A toy claw grabs sweets of up to 30 mm and 30 g between two jaws, and this is the one that fits inside its partner. It swings 34° on a 5 mm hinge pin, which is the datum. A link pulls it by a 2 mm pin, 15.5 mm out and level with the hinge when shut. The links pass 18.2 mm to either side of the middle.

The partner's arms take up the space from 16.4 to 17.8 mm on both sides at the hinge. Its four fingers lie at ±5.4 and ±16.2 mm and taper to 3 mm at their tips, 2.5 mm past the middle and 48.7 mm below the hinge. Its side cheeks end on a slant, from 3.5 mm short of the middle at 39 mm depth to 2.5 mm past it at the tips. The jaws shut by a light weight only. One per toy, 100,000 a year.

Little force shuts the jaws, so they must carry a sweet like a scoop rather than squeeze it. The back is an ABS shell 1.8 mm thick. It runs out to 24 mm from the hinge line and curls in under the load to 48.7 mm depth, so a 30 mm sweet finds room between the pair.

Three fingers, at 0 and ±10.8 mm, drop between the partner's four. They taper from 6 to 3 mm and pass with nearly 2 mm of air, so moulding errors don't hold the jaws open.

The cheeks follow the partner's slant with 0.1 mm between the edges at the top, growing to 0.3 mm at the tips, and close the ends of the scoop. The arms sit 1.8 mm in from the jaw's sides, inside the partner's. Pin holes have 0.2 mm of play, so the jaw swings freely.

Three shallow grooves run down the back. The mould parts along the back, with a slide at each side for the pin holes.

The part in build123d (millimetres):

```python
"""Left jaw."""

from math import radians, tan
from build123d import *

DRAFT = 1
FINE = 0.5  # draft on ribs, bosses and bores
PLAY = 0.2
AXLE_D = 2
JAW_W, JAW_T = 36, 1.8
JAW_SHOULDER, JAW_KNEE, JAW_HEEL, JAW_TIP = (19.5, 4.4), (24, -31), (15.3, -47.5), (-2.5, -48.7)
CHEEK_TOP, CHEEK_LAP = -39, 3.5
FINGER_ROOT, FINGER_PITCH, FINGER_W, FINGER_TIP_W = 12.5, 10.8, 6, 3
GROOVE_W, GROOVE_PITCH, GROOVE_DEPTH, GROOVE_TOP = 6, 10.5, 0.5, -5
ARM_R, ARM_T = 4.1, 1.7
ARM_PIVOT = 15.5
HINGE_D = 5
ADD, CUT, KEEP = Mode.ADD, Mode.SUBTRACT, Mode.INTERSECT
SIDES = (-1, 1)


def lean(height, draft=DRAFT):
    return abs(height) * tan(radians(draft))


def rise(sketch, z0, z1, draft=0, mode=ADD, on=Plane.XY):
    """Extrudes a sketch from z0 to z1, up or down, narrowing by the draft."""
    solid = extrude(sketch, abs(z1 - z0), dir=(0, 0, 1), taper=draft, mode=Mode.PRIVATE)
    if z1 < z0:
        solid = solid.mirror(Plane.XY)
    add(on.offset(z0).location * solid, mode=mode)


def rectangle(x0, x1, y0, y1, r=0):
    with BuildSketch() as sketch:
        with Locations(((x0 + x1) / 2, (y0 + y1) / 2)):
            RectangleRounded(abs(x1 - x0), abs(y1 - y0), r) if r else Rectangle(abs(x1 - x0), abs(y1 - y0))
    return sketch.sketch


def polygon(*points):
    area = sum(a[0] * b[1] - b[0] * a[1] for a, b in zip(points, points[1:] + points[:1]))
    with BuildSketch() as sketch:
        Polygon(*(points if area > 0 else points[::-1]), align=None)
    return sketch.sketch


def pad(x0, x1, y0, y1, z0, z1, draft=0, r=0, mode=ADD, on=Plane.XY):
    """A block or pocket with its outline at z0."""
    rise(rectangle(x0, x1, y0, y1, r), z0, z1, draft, mode, on)


def pegs(points, d, z0, z1, draft=0, mode=ADD, on=Plane.XY):
    """Round pegs or holes, d across at z0."""
    with BuildSketch() as sketch:
        with Locations(*points):
            Circle(d / 2)
    rise(sketch.sketch, z0, z1, draft, mode, on)


def along_y(x, y, z=0):
    return Plane(origin=(x, y, z), x_dir=(1, 0, 0), z_dir=(0, 1, 0))


def bore_y(x, z, d, y0, y1, mode=CUT, draft=0):
    pegs([(0, 0)], d, y0, y1, draft, mode, along_y(x, 0, z))


def jaw_back(inset):
    """The jaw's back, from shoulder to tip, drawn in by so much."""
    points = [Vector(*p) for p in (JAW_SHOULDER, JAW_KNEE, JAW_HEEL, JAW_TIP)]
    normals = [Vector((b - a).Y, -(b - a).X).normalized() for a, b in zip(points, points[1:])]
    moves = [Vector(1 / normals[0].X, 0), *((a + b) / (1 + a.dot(b)) for a, b in zip(normals, normals[1:])), Vector(0.7, 1 / normals[-1].Y)]
    return [tuple(p + m * inset)[:2] for p, m in zip(points, moves)]


fingers = [k * FINGER_PITCH for k in (-1, 0, 1)]
arm_y = JAW_W / 2 - ARM_T - 0.1
lap = -CHEEK_LAP

back, inside, y = jaw_back(0), jaw_back(JAW_T), JAW_W / 2

def wedge(outer, thick, mode):
    """What lies between two faces that are drafted toward the hinge."""
    drop = lean(40, FINE)
    for s in SIDES:
        rise(polygon((25, s * outer), (-15, s * (outer - drop)), (-15, s * (outer - thick + drop)), (25, s * (outer - thick))), -60, 10, mode=mode)

def between_faces(sketch, outer, thick):
    with BuildPart() as walls:
        wedge(outer, thick, ADD)
        rise(sketch, -y - 1, y + 1, mode=KEEP, on=Plane.XZ)
    add(walls.part)

with BuildSketch() as arm:
    add(polygon((0, ARM_R), (0, -ARM_R), (JAW_SHOULDER[0] + 0.3, -JAW_SHOULDER[1]), (JAW_SHOULDER[0] - 0.8, JAW_SHOULDER[1] - 0.05)))
    Circle(ARM_R)
mid = jaw_back(JAW_T / 2)
toe = 0.05 + JAW_TIP[0] * lap / CHEEK_LAP
end = (toe, JAW_HEEL[1] + (JAW_TIP[1] - JAW_HEEL[1]) * (JAW_HEEL[0] - toe) / (JAW_HEEL[0] - JAW_TIP[0]))
with BuildPart() as part:
    rise(polygon(*back, *inside[::-1]), -y, y, on=Plane.XZ)
    with BuildPart(mode=KEEP):  # the width, and the fingers in plan
        rise(polygon((25, -y), (25, y), (FINGER_ROOT, y - lean(25 - FINGER_ROOT, FINE)), (FINGER_ROOT, lean(25 - FINGER_ROOT, FINE) - y)), -60, 10)
        for middle in fingers:
            rise(polygon((FINGER_ROOT + 1, middle - FINGER_W / 2), (FINGER_ROOT + 1, middle + FINGER_W / 2), (JAW_TIP[0], middle + FINGER_TIP_W / 2), (JAW_TIP[0], middle - FINGER_TIP_W / 2)), -60, -40)
        rise(polygon((25, -y), (25, y), (-15, y - lean(40, FINE)), (-15, lean(40, FINE) - y)), -60, 10, mode=KEEP)
    for k in (-1, 0, 1):
        with BuildPart(mode=CUT):
            outer, floor = jaw_back(-1), jaw_back(GROOVE_DEPTH)
            rise(polygon(*outer[:3], *floor[2::-1]), -GROOVE_PITCH * k - GROOVE_W / 2, -GROOVE_PITCH * k + GROOVE_W / 2, on=Plane.XZ)
            pad(0, 30, -y, y, GROOVE_TOP, 10, mode=CUT)
    between_faces(polygon(mid[1], back[2], end, (lap + 0.05, CHEEK_TOP)), y, ARM_T + 0.1)
    between_faces(arm.sketch, arm_y, ARM_T + 0.1)
    bore_y(0, 0, HINGE_D + PLAY, -y, y)
    bore_y(ARM_PIVOT, 0, AXLE_D + PLAY, -y, y)

result = part.part
```
